A spa robot is lifted by this part with one hand, at 60 N upwards, and it also covers the rear wheels; under water it must not trap air, because the whole robot floats by only 55 g. With x from the middle, y behind the axle and z above the floor, it is fixed to the body from below at (±99.5, -4, 119) and (±98, 50, 155) by 2.9 mm screws that enter it by 7.5 mm at the rear points, and a separate grip plate is fixed under its bar at (±59, 103.5, 206). The tyres, 106 mm in diameter about z 53, span x 102 to 128, the body is 184 mm wide, and the water jet's rear edge leaves at y 71, z 169 and rises at 80°; 30,000 a year, used in sun and chlorine.

One bow does both jobs: it starts as a mudguard on each side and rises at 34.3° into a bar behind the jet. It is moulded in ASA for the sun, as a shell that is open below, so core and cavity form it without slides. Its wall is about 2.2 mm over the wheels; in the bar it goes from about 1.5 mm at the front to 3.3 mm at the upper rear.

The lower edge passes 6.8 mm above the tyres. The bar begins at y 82, while the jet's edge is at about y 78 at z 210, so the flow stays clear of it. The bar is 39 mm deep from front to rear and 30.5 mm high, which gives an open section its stiffness.

The hand pulls 53 mm behind the rear screws, which are 54 mm behind the front ones. Those two rear bosses therefore carry 60 x 107.5/54 = 119 N, or 60 N each, about 1 MPa of shear along the thread.

Ribs across the mudguards stiffen them but would make air pockets. A 4 mm hole before each rib and three of 6 mm in the bar let the air out.

The part in FreeCAD (millimetres):

```python
"""Handle. A bow that is open below: mudguards over the wheels that rise into the carrying bar."""

import math
import FreeCAD as App
import Part
from FreeCAD import Vector


def slope(angle):
    return math.tan(math.radians(angle))


RIB = 1.6
FINE_DRAFT = 0.6
PILOT = 2.3
BOSS = 6.2
SIDES = (-1, 1)
SHELL = 2.2
BELT_Z = 95
BELT_SLOPE = 10
BELT_PLAN = (-144, 75, 92, 4, 6)  # front, rear, half width, fullness in front and behind
BOW_Z, BOW_SLOPE = 125.4, 34.3  # its underside, over the axle
BOW_ROWS = [  # inner foot (x, y), outer foot (x, y), height
    (92.6, -93, 104, -93, 7), (92.6, -72, 112, -72, 14), (92.6, -51, 117, -51, 19), (92.6, -26, 120, -26, 22), (92.6, 1, 121, 1, 24),
    (92.6, 28, 120, 29, 25), (92.4, 49, 117, 54, 25), (90, 63, 109, 76, 26), (85, 70, 98, 98, 27), (78, 74, 89, 114, 29),
    (66, 77, 73, 120, 30), (45, 80, 48, 121, 30.5), (23, 81.5, 24, 121.3, 30.5), (0, 82, 0, 121.3, 30.5)]
BOW_ARCH = [(0, 0), (0.2, 0.52), (0.42, 0.88), (0.65, 1), (0.87, 0.72), (1, 0)]
BOW_SCREW = (99.5, -4)
STRUT = (98, 50)
STRUT_Z = 155
BOW_VENTS_X, BOW_VENT_D, BAR_VENTS, BAR_VENT_D = (105, 109, 110, 110, 108), 4, [(x, 110) for x in (-35, 0, 35)], 6
BOW_TAB, BOW_TAB_SIZE, BOW_TAB_TURN = (111.6, -62), (4, 9), -15
GRIP_SCREW = (59, 103.5)
GRIP_SCREW_Z = 206


def lean(depth, angle=FINE_DRAFT):
    return abs(depth) * slope(angle)


def both(*places):
    return [(s * x, *rest) for x, *rest in places for s in SIDES]


def belt_z(y):
    return BELT_Z + (y - BELT_PLAN[0]) * slope(BELT_SLOPE)


def bow_z(y):
    return BOW_Z + y * slope(BOW_SLOPE)


def ramp(z, angle):
    """The space above the plane that rises to the rear at that angle, at height z over the axle."""
    box = Part.makeBox(600, 600, 300, Vector(-300, -300, 0))
    return box.rotated(Vector(0, 0, 0), Vector(1, 0, 0), angle).translated(Vector(0, 0, z))


def post(z, places, d, height):
    """Drafted bosses that hang down from z + height to their tips at z, d across at the tip."""
    return [Part.makeCone(d / 2, d / 2 + lean(height), height, Vector(x, y, z)) for x, y in places]


def bore(z, places, d, depth):
    """Straight holes that go up from z."""
    return [Part.makeCylinder(d / 2, depth, Vector(x, y, z)) for x, y in places]


def rib(x, y, root, tip):
    """A drafted rib from height root to height tip, where it lies between the limits x and y."""
    sections = []
    for z, grow in ((root, lean(tip - root)), (tip, 0)):
        x0, x1, y0, y1 = x[0] - grow, x[1] + grow, y[0] - grow, y[1] + grow
        sections.append(Part.makePolygon([
            Vector(x0, y0, z), Vector(x1, y0, z), Vector(x1, y1, z), Vector(x0, y1, z), Vector(x0, y0, z)]))
    return Part.makeLoft(sections, True, True)


BOW_SCREW_Z = belt_z(BOW_SCREW[1]) - 0.8


def bow_stations():
    """The handle's rows from the right tip round to the left one, with a smooth row between each two."""
    rows = BOW_ROWS + [(-a, b, -c, d, h) for a, b, c, d, h in BOW_ROWS[-2::-1]]
    ends = [tuple(2 * u - v for u, v in zip(rows[0], rows[1])), *rows, tuple(2 * u - v for u, v in zip(rows[-1], rows[-2]))]
    between = [tuple((9 * (q + r) - p - s) / 16 for p, q, r, s in zip(*ends[k:k + 4])) for k in range(len(rows) - 1)]
    return [row for pair in zip(rows, between) for row in pair] + rows[-1:]


def bow(inset=0):
    """The handle's outside, or with an inset what lies within it; it runs on under the handle's rim."""
    sections, rows = [], bow_stations()
    if inset:
        tip = tuple(a + (b - a) * inset / 8 for a, b in zip(rows[0], rows[1]))
        rows = [tip, *rows[1:-1], (-tip[0], tip[1], -tip[2], *tip[3:])]
    for xi, yi, xo, yo, high in rows:
        across = Vector(xo - xi, yo - yi, 0)
        across.normalize()
        inner = Vector(xi, yi, 0) + across * (inset * 1.15)
        outer = Vector(xo, yo, 0) - across * (inset * 1.1)

        def at(u, h):
            p = inner + (outer - inner) * u
            return Vector(p.x, p.y, bow_z(p.y) + h)

        arch = [at(u, v * (high - inset * 1.2)) for u, v in BOW_ARCH]
        low = [at(-0.02, -1 - inset), *arch[1:-1], at(1.005, -1 - inset)]
        curve = Part.BSplineCurve()
        curve.interpolate(Points=low, Parameters=[0, 1, 1.9, 2.7, 3.5, 4.7])
        sections.append(Part.Wire([curve.toShape(), Part.LineSegment(low[-1], low[0]).toShape()]))
    return Part.makeLoft(sections, True, False, False, 8)


BOW_RIBS_Y = (-62, -30, BOW_SCREW[1], 24, STRUT[1])

inside = []
for at, z in ((BOW_SCREW, BOW_SCREW_Z), (STRUT, STRUT_Z), (GRIP_SCREW, GRIP_SCREW_Z)):
    inside += post(z, both(at), BOSS, 30)
for x, y in both(*[(108, y) for y in BOW_RIBS_Y]):
    inside.append(rib((x - 17, x + 17), (y - RIB / 2, y + RIB / 2), bow_z(y) + 30, bow_z(y) + 3))
(x, y), (thick, long) = BOW_TAB, BOW_TAB_SIZE
for s in SIDES:  # tabs inside the mudguards' tips
    tab = rib((-thick / 2, thick / 2), (-long / 2, long / 2), bow_z(y) + 30, bow_z(y + long / 2) + 1)
    inside.append(tab.rotated(Vector(0, 0, 0), Vector(0, 0, 1), s * BOW_TAB_TURN).translated(Vector(s * x, y, 0)))
inside = inside[0].multiFuse(inside[1:]).removeSplitter()

handle = bow().common(ramp(BOW_Z, BOW_SLOPE))
handle = handle.cut(bow(SHELL).cut(inside))
posts, holes = [], []
for at, z, depth in ((BOW_SCREW, BOW_SCREW_Z, 9), (STRUT, STRUT_Z, 9), (GRIP_SCREW, GRIP_SCREW_Z, 9)):
    posts += post(z, both(at), BOSS - 0.1, 8)
    holes += bore(z, both(at), PILOT, depth)
# vents before each rib and in the bar, so that no air stays under the bow
for x, y in zip(BOW_VENTS_X, (y - BOW_VENT_D for y in BOW_RIBS_Y)):
    holes += bore(bow_z(y) + 12, both((x, y)), BOW_VENT_D, 20)
holes += bore(GRIP_SCREW_Z + 12, BAR_VENTS, BAR_VENT_D, 20)
handle = handle.multiFuse(posts).removeSplitter().cut(holes)

result = handle
Part.show(result)
```
